Position switches outside a cylinder sense a ring magnet on the piston. Your part keeps that magnet in place and also passes the thrust from piston to rod. Both pistons of each slide get one, with or without a magnet: 6,000 a year.

Datum: the end of the piston's spigot, on the axis. The spigot is 6.8 across and 3.2 long, and the magnet round it measures 11 × 7 × 3. From the other side comes a 6 mm rod, with a shoulder and a 4 mm neck, 1.6 long, before its M4 thread. Tightening to 0.6 N m clamps your part between shoulder and spigot.

The thrust is 79 N. A rubber ring 9.5 across rests on the front face. The bore is 12 mm, and nothing here may scrape it or short the magnet's field.

The part must not carry magnetic flux, which rules out plain steel. Aluminium 6061-T6 turns quickly and is strong enough.

The clamp force is about 0.6 / (0.2 × 0.004) = 750 N. With the thrust, 829 N acts on the ring between the 6 mm shoulder and the hole, 15 mm², which gives 55 MPa against a yield near 276 MPa.

It is a plain ring, 2 mm thick. The 4.1 mm hole centres on the rod's neck, which ends inside the ring. The outside is 11.6 mm: it covers the magnet and backs the whole rubber ring, and has 0.2 to the bore all round when it is centred. The hole has 0.05 of play round the neck, which leaves 0.15 with the ring right over to one side. An outside of 11.9 mm would have only 0.05 when centred, so a ring clamped off centre could touch the bore and scrape it. The outer edges are broken by 0.3, so that they cannot scratch the bore on the way in.

The spigot is 0.2 longer than the magnet, so the ring seats on the spigot and the brittle magnet is never clamped.

CAD program (build123d, mm):

```python
"""Magnet retainer."""

from build123d import *

EDGE = 0.3  # broken outer edges
RETAINER_D = 11.6  # clear of the 12 mm bore even when clamped off centre
RETAINER_T, RETAINER_HOLE_D = 2, 4.1
ON_BASE = (Align.CENTER, Align.CENTER, Align.MIN)
d = RETAINER_D
hole_d = RETAINER_HOLE_D
thick = RETAINER_T
edge = EDGE

with BuildPart() as washer:
    Cylinder(d / 2, thick, align=ON_BASE)
    chamfer(washer.edges().filter_by(GeomType.CIRCLE), edge)
    Hole(hole_d / 2)

result = washer.part
```
